- The ring joins a 310 kg spacecraft to its launcher until a clamp band opens. One is needed.
- Datum: the separation plane, z = 0, and the craft's axis.
- Clamp band: lip 630 mm across with a 5 mm edge, then a 15 degree flank up to a neck of 604 mm. The band needs the neck free up to z = 34.
- Above: a bulkhead with its seat at z = 37 and a central pilot 535.8 mm across that reaches down to z = 34. It has 24 M6 threads on a 280 mm radius, 15 degrees apart.
- The bulkhead is welded before this ring is fitted, so allow 1 mm at each thread for levelling.
- Equipment under the bulkhead reaches out to 260 mm radius.
- Load: 10 g along the axis, 30 kN.
- The clamp face must be flat and without burrs.

The band fixes the outside, so the open question is how to reach the bulkhead's threads. They lie inside the neck, which suggests an L-shaped section: an upright wall 10 mm thick behind the neck, and an 11 mm flange turned inward at the top. The screw heads then sit in the recess beneath, well above the separation plane.

The 30 kN spreads over the wall at 1.6 MPa and puts 1.3 kN on each screw. Strength is therefore easy, and the thick wall serves to keep the ring round under the band's squeeze.

The bore is 536 mm. It fits the pilot with 0.1 mm all round and clears the equipment by 8 mm. At 36 mm high the ring leaves the 1 mm for shims.

It is 6061-T6 plate, cut to a ring, faced on both sides and milled. A 3 mm fillet eases the root of the flank, and the edges of its end faces and bore are broken 0.3 mm.

The model, in FreeCAD:

```python
"""Launch ring."""

import math
import FreeCAD as App
import Part
from FreeCAD import Vector

LAUNCH_H, LAUNCH_LIP_R, LAUNCH_LIP_H, LAUNCH_WEDGE = 36, 315, 5, 15  # 610 mm clamp band face
LAUNCH_NECK_R, LAUNCH_FILLET, LAUNCH_RECESS_R, LAUNCH_RECESS_H, LAUNCH_BORE_R = 302, 3, 292, 25, 268
LAUNCH_SCREW_R, LAUNCH_SCREWS = 280, 24
RIM_BREAK = 0.3
DOWN = Vector(0, 0, -1)
CLEARANCE = {3: 3.4, 4: 4.5, 5: 5.5, 6: 6.6, 8: 9}


def at(r, angle, z=0):
    """A place on a circle about the spin axis."""
    a = math.radians(angle)
    return Vector(r * math.cos(a), r * math.sin(a), z)


def circle_of(r, number, z=0):
    return [at(r, 360 * (k + 0.5) / number, z) for k in range(number)]


def turned(outline):
    """The solid that an outline of (radius, z) sweeps about z."""
    points = [Vector(r, 0, z) for r, z in outline]
    face = Part.Face(Part.makePolygon(points + points[:1]))
    return face.revolve(Vector(0, 0, 0), Vector(0, 0, 1), 360)


def circles(part, *places):
    """The circular edges about the spin axis at the given (radius, z)."""
    return [e for e in part.Edges if isinstance(e.Curve, Part.Circle)
            and any(abs(e.Curve.Radius - r) < 0.01 and abs(e.Curve.Center.z - z) < 0.01 for r, z in places)]


LAUNCH_WEDGE_Z = LAUNCH_LIP_H + (LAUNCH_LIP_R - LAUNCH_NECK_R) * math.tan(math.radians(LAUNCH_WEDGE))
LAUNCH_EDGES = ((LAUNCH_LIP_R, 0), (LAUNCH_RECESS_R, 0), (LAUNCH_BORE_R, LAUNCH_RECESS_H), (LAUNCH_BORE_R, LAUNCH_H), (LAUNCH_NECK_R, LAUNCH_H))


def make_launch_ring():
    ring = turned([(LAUNCH_RECESS_R, 0), (LAUNCH_LIP_R, 0), (LAUNCH_LIP_R, LAUNCH_LIP_H), (LAUNCH_NECK_R, LAUNCH_WEDGE_Z), (LAUNCH_NECK_R, LAUNCH_H),
                   (LAUNCH_BORE_R, LAUNCH_H), (LAUNCH_BORE_R, LAUNCH_RECESS_H), (LAUNCH_RECESS_R, LAUNCH_RECESS_H)])
    ring = ring.makeFillet(LAUNCH_FILLET, circles(ring, (LAUNCH_NECK_R, LAUNCH_WEDGE_Z)))
    ring = ring.makeChamfer(RIM_BREAK, circles(ring, *LAUNCH_EDGES))
    holes = [Part.makeCylinder(CLEARANCE[6] / 2, LAUNCH_H - LAUNCH_RECESS_H + 1, p, DOWN)
             for p in circle_of(LAUNCH_SCREW_R, LAUNCH_SCREWS, LAUNCH_H)]
    return ring.cut(holes)


result = make_launch_ring()
Part.show(result)
```
